People hang this kitchen press on a rail, from hooks of 5 mm round wire. Each grip therefore needs an eye at its rear end.

- The grip ends in a flat-faced cap, 0.8 mm thick, with two 2.3 mm holes 12 mm apart, centred on the grip's axis.
- The eye may stand out 20 mm at most from the cap's face.
- A hook must go in easily with the tool held in one hand.
- It carries the press's weight, about 2 N, plus tugs.
- It gets wet daily and goes through the dishwasher.
- Yearly need: 400,000, two for each press.

The holes suggest a U of round wire. At 2.2 mm diameter it slides through them with 0.1 mm of play, and 304 stainless needs no coating. The 2 N weight is trivial for this wire; the hook's access sets the shape.

With the legs 12 mm apart the opening is 9.8 mm wide, nearly twice the hook. The U stands out 17 mm, which leaves 14.8 mm of depth inside, so the hook can enter at an angle.

The end is a plain half circle of 6 mm radius to the wire's middle. Its inside radius, 4.9 mm, is over twice the wire's diameter, so a wire former bends it in one go from straight stock. The legs run 2 mm past the cap's outer face. That puts 1.2 mm of wire beyond the sheet, where it can be welded out of sight.

CAD program (FreeCAD, mm):

```python
"""Loop. The rear cap's face lies at x = 0."""

import FreeCAD as App
import Part
from FreeCAD import Vector

WIRE_D = 2.2
LOOP_R = 6  # to the middle of the wire
LOOP_OUT = 17
LOOP_IN = 2
LOOP_LEG = LOOP_OUT - LOOP_R - WIRE_D / 2

X = Vector(1, 0, 0)
Y = Vector(0, 1, 0)

legs = [
    Part.makeCylinder(WIRE_D / 2, LOOP_IN + LOOP_LEG, Vector(-LOOP_IN, 0, z), X)
    for z in (LOOP_R, -LOOP_R)
]

section = Part.Face(
    Part.Wire(Part.makeCircle(WIRE_D / 2, Vector(LOOP_LEG, 0, LOOP_R), X))
)
bend = section.revolve(Vector(LOOP_LEG, 0, 0), Y, 180)

loop = bend.multiFuse(legs).removeSplitter()

result = loop
Part.show(result)
```
